This piece carries one side of a robot carriage on two size 15 guide blocks. Datum is the point midway between them, on their top faces; x points inward and y along the rail. The blocks sit at y = ±48, each with four M4 threads, 5 mm deep, on 26 x 26 mm. A hanging plate, 12 mm thick, meets the same level with its top edge centred at x = 40. It spans y = -28 to 82 on one carriage and the mirror image on the other. An upright sheet post, 70 mm wide, stands against the outer side at x = -20, centred at y = -21 or 14, with a foot block inside it. An arm that hits its end stop loads the hanging plate with 3.4 kN. Nothing may pass y = ±85. Two per robot, 800 a year.

Both carriages can share one shoe if it is drilled for either hand, so I add the mirrored holes instead of making two pieces. It is a flat block of 6061, 66 x 168 x 16 mm, milled and anodised.

Eight M4 screws go down into the guide blocks. Their heads are sunk 4 mm, so that an M4 x 16 reaches 4 mm into the 5 mm threads. Six sunk M5 holes and three dowel holes at x = 40 serve the hanging plate in either position.

The 16 mm thickness gives the post foot's M6 screws a full thread, and leaves 5.5 mm of metal above and below the M5 threads in the outer edge that hold the post. Sideways, the nearest block screw's hole leaves 3.2 mm.

Strength is not critical. From the inner row of block screws to the hanging plate the lever is 27 mm: 3,400 x 27 / (137 x 16² / 6) = 16 MPa, with the screw sinkings taken off.

CAD program (build123d, mm):

```python
"""Shoe. Here x = 0 lies 130 mm inward of the datum, so the guide blocks are centred at x = -130; y and z are the same."""

from collections import namedtuple
from build123d import *

RIGHT = (1, 0, 0)
BACK = (0, 1, 0)
UP = (0, 0, 1)
DOWN = (0, 0, -1)


def pair(half, middle=0):
    return (middle - half, middle + half)


def grid(xs, ys, zs):
    """Every point that the given values, or tuples of values, combine to."""
    xs, ys, zs = [v if isinstance(v, (tuple, list, range)) else (v,) for v in (xs, ys, zs)]
    return [(x, y, z) for x in xs for y in ys for z in zs]


SHEET = 2.66
PITCH = {3: 0.5, 4: 0.7, 5: 0.8, 6: 1, 8: 1.25, 12: 1.75}
CORE = {3: 2.5, 4: 3.3, 5: 4.2, 6: 5, 8: 6.8, 12: 10.2}
CLEAR = {3: 3.4, 4: 4.5, 5: 5.5, 6: 6.6, 8: 9, 12: 13.5}
SINK = {4: 7.8, 5: 9.5, 6: 11, 8: 14}
LEAD_IN = 0.5
SMALL_DOWEL = 5
DOWEL_PLAY = 0.03
DOWEL_PROUD = 8
Guide = namedtuple("Guide", "rail_w rail_h waist screw hole head sink high gap wide long steel along across deep")
GUIDE_15 = Guide(15, 15, 11, 4, 4.5, 7.5, 5.3, 28, 4.3, 34, 61.4, 39.4, 26, 26, 5)
MEMBER_X = 130
MEMBER_W = 40
FRAME_HALF = MEMBER_X + MEMBER_W / 2
CARRIAGE_HALF = 84
X_BLOCK_Y = pair(48)
HANGER_X = (-96, -84)
SHOE_T, SHOE_SINK = 16, 5
SHOE_SCREWS = grid(sum(HANGER_X) / 2, (-15, 15, 45, 75), SHOE_T - SHOE_SINK)
SHOE_DOWELS = grid(sum(HANGER_X) / 2, (0, 60), 0)
POST_SCREWS = grid(-SHEET, (-5, 13), SHOE_T / 2)
POST_FOOT_TOP = 54
POST_FOOT_SCREWS = grid(19, pair(10), POST_FOOT_TOP)
Y_CHAIN_Y = {1: -21, -1: 14}


def outline(corners):
    """A polygon; a third value rounds that corner."""
    with BuildSketch() as sketch:
        Polygon(*[c[:2] for c in corners], align=None)
        for c in corners:
            if len(c) > 2 and c[2]:
                fillet(sketch.vertices().sort_by_distance((c[0], c[1], 0))[0], c[2])
    return sketch.sketch


def oblong(u, v, r=0):
    return [(u[0], v[0], r), (u[1], v[0], r), (u[1], v[1], r), (u[0], v[1], r)]


def prism(axis, span, profile, mode=Mode.ADD):
    """A sketch, or a list of corners in the other two coordinates, extruded along x, y or z."""
    plane, way = {"x": (Plane.YZ, RIGHT), "y": (Plane.XZ, BACK), "z": (Plane.XY, UP)}[axis]
    sketch = outline(profile) if isinstance(profile, list) else profile
    extrude(Pos(Vector(way) * min(span)) * (plane * sketch), abs(span[1] - span[0]), dir=way, mode=mode)


def facing(point, way, x=None):
    """The place at a point whose z axis lies along way."""
    return Plane(point, x_dir=x, z_dir=way).location


def post(points, way, d, length, mode=Mode.ADD):
    with Locations(*[facing(p, way) for p in points]):
        Cylinder(d / 2, length, align=(Align.CENTER, Align.CENTER, Align.MIN), mode=mode)


def drill(points, way, d, depth):
    post(points, way, d, depth, Mode.SUBTRACT)


def tap(points, way, m, depth):
    """Blind threads, with the core hole three pitches deeper."""
    drill(points, way, m, depth)
    drill(points, way, CORE[m], depth + 3 * PITCH[m])


def lead_in(points, way, d):
    with Locations(*[facing(p, way) for p in points]):
        Cone(d / 2 + LEAD_IN, d / 2 - LEAD_IN, 2 * LEAD_IN, align=(Align.CENTER, Align.CENTER, Align.MIN), mode=Mode.SUBTRACT)


def dowel_holes(points, way, d, depth):
    """Holes that slip over dowels."""
    drill(points, way, d + DOWEL_PLAY, depth)
    lead_in(points, way, d + DOWEL_PLAY)


def counterbore(points, way, m, sink, depth):
    drill(points, way, CLEAR[m], depth)
    drill(points, way, SINK[m], sink)


def on(place, points):
    """Points of a piece, seen from the piece that it is placed on."""
    return [tuple((place * Pos(p)).position) for p in points]


def shifted(points, x=0, y=0, z=0):
    return on(Pos(x, y, z), points)


def handed(points, hand):
    return [(x, hand * y, z) for x, y, z in points]


POST = {hand: Pos(-FRAME_HALF, y, 0) for hand, y in Y_CHAIN_Y.items()}


def block_holes(guide, z=0):
    return grid(pair(guide.along / 2), pair(guide.across / 2), z)


def x_block_screws(x, z):
    return [q for y in X_BLOCK_Y for q in shifted(block_holes(GUIDE_15, z), x, y)]


with BuildPart() as p:
    prism("z", (0, SHOE_T), oblong((-FRAME_HALF, HANGER_X[1]), pair(CARRIAGE_HALF), 2))
    counterbore(x_block_screws(-MEMBER_X, SHOE_T), DOWN, 4, SHOE_SINK - 1, SHOE_T)
    counterbore(shifted({*SHOE_SCREWS, *handed(SHOE_SCREWS, -1)}, z=SHOE_SINK), DOWN, 5, SHOE_SINK, SHOE_T)  # drilled for either hand
    dowel_holes({*SHOE_DOWELS, *handed(SHOE_DOWELS, -1)}, UP, SMALL_DOWEL, DOWEL_PROUD + 2)
    tap([q for hand in POST for q in on(POST[hand], shifted(POST_SCREWS, SHEET))], RIGHT, 5, 10)
    drill([(x, y, 0) for hand in POST for x, y, _ in on(POST[hand], POST_FOOT_SCREWS)], UP, 6, SHOE_T)

result = p.part
```
